On top of a washing robot, a swivel lets the water hose trail in any direction. This part carries the water from the swivel out past the robot's corners, so that the hose can't fall under the brushes.

- Inner end: a socket whose mouth is 49 mm from the swivel's axis. First comes a 16.05 mm reamed bore, 16 long, then an M16 x 1.5 thread. The part goes in 26 mm.
- Outer end: an adaptor with an M16 x 1.5 thread, which takes 14 mm of the part. From the adaptor's mouth to the end of the hose coupler it is 110 mm.
- The coupler's end must reach more than 800 mm from the swivel's axis.
- The hose pulls along the part with 100 N, or hangs from the coupler's end with 100 N.
- Water: 4 bar, 5 l/min.
- Outdoors all year. 200 a year.

The arm is a cantilever and a pipe at once, so a straight tube does it. Its length follows from the reach: 49 - 26 + 705 - 14 + 110 = 824 mm, 24 more than asked.

Where it leaves the socket, the hanging hose gives 100 × 0.775 = 78 N m, and the arm's own weight brings that to about 81. A 16 x 4 mm tube has a section modulus of 377 mm³, so it sees 215 MPa. Annealed 304 yields at about 205 and would bend. I therefore specify hard-drawn tube with a yield of 500 MPa, a factor of 2.3, and no weld that could soften it.

The tube is sawn, chamfered and threaded M16 x 1.5 at both ends. Drawn tube can come 0.1 mm over size and would then not enter the 16.05 mm bore, so I order it with an outside diameter of 16 h9 (15.957 to 16.000 mm), centreless ground if need be. The 4 mm wall leaves about 3 under the threads. At the inner end the plain tube sits in the reamed bore, which takes the bending, and the thread behind it only the pull. The 8 mm bore passes 5 l/min at 1.7 m/s.

CAD program (OpenSCAD, mm):

```openscad
// Hose arm. Z runs outward along it from its inner end, which lies 23 mm from the swivel's axis.

$fn = 96;

LEAD_IN = 0.5;
ARM_D = 16;
ARM_WALL = 4;
ARM_L = 705;

module half_section() {
    r = ARM_D / 2;
    bore = r - ARM_WALL;
    polygon([
        [bore, 0],
        [r - LEAD_IN, 0],
        [r, LEAD_IN],
        [r, ARM_L - LEAD_IN],
        [r - LEAD_IN, ARM_L],
        [bore, ARM_L]
    ]);
}

rotate_extrude() half_section();
```
